Two folding blades have to be held on top of a drone's motor by this hub, 1,800 times a year. From the motor's flat top, it is centred on a 13.94 mm shaft head 3 mm high and held by four M3 screws on a 20 mm circle, which also pass through a 2.5 mm cap above; each blade has a round root of 13 mm radius that turns on an upright steel bush 10 mm in diameter, and root, washers and a 20 mm disc spring need 10.85 mm between hub and cap. At 6,200 rpm each blade pulls outwards with 2.3 kN and lifts with 55 N about 180 mm beyond its bush, and an M4 screw down each bush needs a thread in the hub.

The blade's pull decides this piece. I mill it from 6061-T6 bar, with all holes in the first set-up so that the pivots stay true to the shaft.

The pivots lie 28 mm from the axis. The middle boss has a 14 mm radius and the blade root 13 mm, so a folding blade clears it by 1 mm. The boss rises 10.85 mm above the 7 mm thick arms and sets the cap's height. The arms end in a 10.5 mm radius, just enough to carry the 20 mm spring.

Each bush stands in a seat 1.2 mm deep. Hub and cap share the pull, about 1.1 kN each. The lift's 10 N m adds 0.8 kN at the hub over the 12.7 mm between the seats. That makes 1.9 kN on 1.2 × 10 mm, or 160 MPa, below the alloy's yield of about 275 MPa.

A 14 mm bore runs right through and fits the shaft's head.

The model, in FreeCAD:

```python
"""Propeller hub."""

import FreeCAD as App
import Part
from FreeCAD import Vector
from math import cos, radians, sin, sqrt

M3_CLEAR = 3.4
SHAFT_HEAD = 14
HUB_CIRCLE = 20
PIVOT_R = 28
HUB_D = 28
HUB_END = 10.5
HUB_T = 7
BLADE_T = 9
SHIM_T = 0.5
BUSH_D = 10
BUSH_SEAT = 1.2
BLADE_DISC_H = 0.85
HUB_GAP = BLADE_DISC_H + BLADE_T + 2 * SHIM_T


def swung(point, angle):
    c, s = cos(radians(angle)), sin(radians(angle))
    return point[0] * c - point[1] * s, point[0] * s + point[1] * c


HUB_SCREWS = [swung((HUB_CIRCLE / 2, 0), 45 + 90 * i) for i in range(4)]


def hub_plan():
    lean = (HUB_D / 2 - HUB_END) / PIVOT_R
    a = (HUB_D / 2 * lean, HUB_D / 2 * sqrt(1 - lean ** 2))
    b = (PIVOT_R + HUB_END * lean, HUB_END * sqrt(1 - lean ** 2))
    edges = []
    for s in (1, -1):
        a1, a2 = Vector(s * a[0], -s * a[1], 0), Vector(s * a[0], s * a[1], 0)
        b1, b2 = Vector(s * b[0], -s * b[1], 0), Vector(s * b[0], s * b[1], 0)
        edges += [
            Part.Arc(Vector(-s * a[0], -s * a[1], 0), Vector(0, -s * HUB_D / 2, 0), a1).toShape(),
            Part.LineSegment(a1, b1).toShape(),
            Part.Arc(b1, Vector(s * (PIVOT_R + HUB_END), 0, 0), b2).toShape(),
            Part.LineSegment(b2, a2).toShape(),
        ]
    return Part.Face(Part.Wire(edges))


PIVOTS = [(-PIVOT_R, 0), (PIVOT_R, 0)]

part = hub_plan().extrude(Vector(0, 0, HUB_T))
part = part.fuse(Part.makeCylinder(HUB_D / 2, HUB_T + HUB_GAP))
for points, d in (([(0, 0)], SHAFT_HEAD), (HUB_SCREWS, M3_CLEAR), (PIVOTS, 4)):
    for x, y in points:
        part = part.cut(Part.makeCylinder(d / 2, HUB_T + HUB_GAP, Vector(x, y, 0)))
for x, y in PIVOTS:
    part = part.cut(Part.makeCylinder(BUSH_D / 2, BUSH_SEAT, Vector(x, y, HUB_T - BUSH_SEAT)))

result = part
Part.show(result)
```
